Warm air has to get from a heater in a robot vacuum's dock down to the wet mop pads parked below. Taking the centre line, the dock's front face and the floor as datum, the heater is a 30 W block at no more than 70 °C, 48 x 26 mm at its top and narrowing downward by 0.6° a side, that hangs 25 mm down from a shelf whose underside is at z 207, centred at y 201; the shelf has 3.2 mm screw holes at x ±34, y 201. The air must leave through a 38.3 x 12.3 mm opening, centred at z 50 in the bay's back wall (y 168 to 170.5), the dock's rear wall begins at y 238, the space is damp, and we build 50,000 docks a year.

This is a vertical channel with one turn at its foot. It touches a heater, so it is moulded in flame-retardant ABS, which keeps its shape at 70 °C.

The channel is 52 x 30 mm outside at the top, with 2 mm walls, so the heater pushes straight into its mouth and needs no bracket. It tapers downward by 0.6° a side, because the core draws out through the top over 160 mm. A slide forms the only side opening.

At the foot a spout of 38 x 12 mm enters the wall's opening with 0.15 mm of play all round, and ends flush with the bay's inner face. Its passage is about 300 mm², against 1,000 in the channel above, so the air leaves more than three times as fast and reaches out over the pads.

Two ears under the shelf carry screw bosses. They hang down beside the channel, so the screws go in from above.

The model, in build123d:

```python
"""Dryer duct. It takes the heater in its top, and blows through the bay's back wall (the liner) at the pads."""

from math import acos, atan2, cos, hypot, radians, sin, tan
from build123d import *

DRAFT = 0.6
WALL, DOCK_WALL = 2, 2.5
BOSS_D, BOSS_H, PILOT_D, CLEAR_D = 6, 9, 2.3, 3.2       # for 2.9 thread-forming screws
SIDES = (1, -1)                                         # the robot's left is +x


def both(*spots):
    """Each spot, and its mirror image on the other side."""
    return [(side * x, *rest) for x, *rest in spots for side in SIDES]


LINER_Y = (44, 170.5)
LINER_TOP = 198
SHELF_Z = LINER_TOP + BOSS_H
DRYER_X, DRYER_Y, DRYER_MOUTH, DRYER_SCREWS = 26, (186, 216), (44, 56), both((34, 201))


def poly(*corners):
    """A closed outline through (x, y) corners; a third number rounds that corner."""
    face = Face(Wire.make_polygon([c[:2] for c in corners]))
    for x, y, r in (c for c in corners if len(c) > 2 and c[2] > 0):
        face = face.fillet_2d(r, [face.vertices().sort_by_distance((x, y, 0))[0]])
    return face if face.normal_at().Z > 0 else -face


def rect(x0, x1, y0, y1, r=0):
    return poly((x0, y0, r), (x1, y0, r), (x1, y1, r), (x0, y1, r))


def disc(d, x=0, y=0):
    return Face(Wire.make_circle(d / 2, Plane((x, y, 0))))


def merged(*faces):
    return faces[0].fuse(*faces[1:]).clean().faces()[0]


def lobes(*circles):
    """Circles (x, y, r) in a row, each joined to the next by its tangents."""
    faces = [disc(2 * r, x, y) for x, y, r in circles]
    for (x0, y0, r0), (x1, y1, r1) in zip(circles, circles[1:]):
        way, spread = atan2(y1 - y0, x1 - x0), acos((r0 - r1) / hypot(x1 - x0, y1 - y0))
        touch = lambda x, y, r, turn: (x + r * cos(way + turn), y + r * sin(way + turn))
        faces.append(poly(touch(x0, y0, r0, spread), touch(x0, y0, r0, -spread), touch(x1, y1, r1, -spread), touch(x1, y1, r1, spread)))
    return merged(*faces)


def pad(face, z0, z1, draft=DRAFT, on=Plane.XY):
    """The outline extruded from z0 to z1, narrowing by the draft as it goes."""
    solid = Solid.extrude(face.moved(Pos(0, 0, z0)), (0, 0, z1 - z0))
    if draft:
        sides = [f for f in solid.faces() if abs(f.normal_at().Z) < 0.01]
        solid = solid.draft(sides, Plane((0, 0, z0), z_dir=(0, 0, z1 - z0)), draft)
    return solid.moved(on.location)


def pad_y(face, y0, y1, draft=0):
    """An (x, z) outline extruded from y0 to y1."""
    return pad(face, -y0, -y1, draft, Plane.XZ)


def peg(x, y, z0, z1, d, draft=DRAFT, on=Plane.XY):
    """A round post, d across at z0."""
    start = Plane((x, y, z0), z_dir=(0, 0, z1 - z0))
    height = abs(z1 - z0)
    solid = Solid.make_cone(d / 2, d / 2 - height * tan(radians(draft)), height, start) if draft else Solid.make_cylinder(d / 2, height, start)
    return solid.moved(on.location)


def rod(x, y, z0, z1, d, on=Plane.XY):
    return peg(x, y, z0, z1, d, 0, on)


def cut(*solids):
    add(list(solids), mode=Mode.SUBTRACT)


def holes(spots, z0, z1, d=CLEAR_D):
    cut(*[rod(x, y, z0, z1, d) for x, y, *_ in spots])


def bosses(spots, root, tip, entry=None):
    """Screw bosses from a wall's face. The screw enters at the tip, or at `entry` from the wall's far side."""
    way = 1 if tip > root else -1
    add([peg(x, y, tip, root, BOSS_D, -DRAFT) for x, y, *_ in spots])
    if entry is None:
        holes(spots, tip, root - way * 0.3, PILOT_D)
    else:
        holes(spots, entry, tip + way, PILOT_D)


def dryer_plan(inset=0):
    return rect(-DRYER_X + inset, DRYER_X - inset, DRYER_Y[0] + inset, DRYER_Y[1] - inset, 5 - inset)


def dryer_mouth(grow=0):
    return rect(-19 - grow, 19 + grow, DRYER_MOUTH[0] - grow, DRYER_MOUTH[1] + grow, 3 + grow)


def dryer_way():
    return pad_y(dryer_mouth(-1.7), LINER_Y[1] - DOCK_WALL, DRYER_Y[0] + 5, DRAFT)


with BuildPart() as duct:
    add([pad(dryer_plan(), SHELF_Z, DRYER_MOUTH[0] - 1), pad_y(dryer_mouth(), LINER_Y[1] - DOCK_WALL, DRYER_Y[0] + 3, -DRAFT),
         *[pad(lobes((x, y, 4.5), (x * 0.7, y, 7)), SHELF_Z, SHELF_Z - WALL, 0) for x, y in DRYER_SCREWS]])
    cut(pad(dryer_plan(WALL), SHELF_Z, DRYER_MOUTH[0] + 1), dryer_way())
    bosses(DRYER_SCREWS, SHELF_Z - WALL, SHELF_Z - 8.5, entry=SHELF_Z)

result = duct.part
```
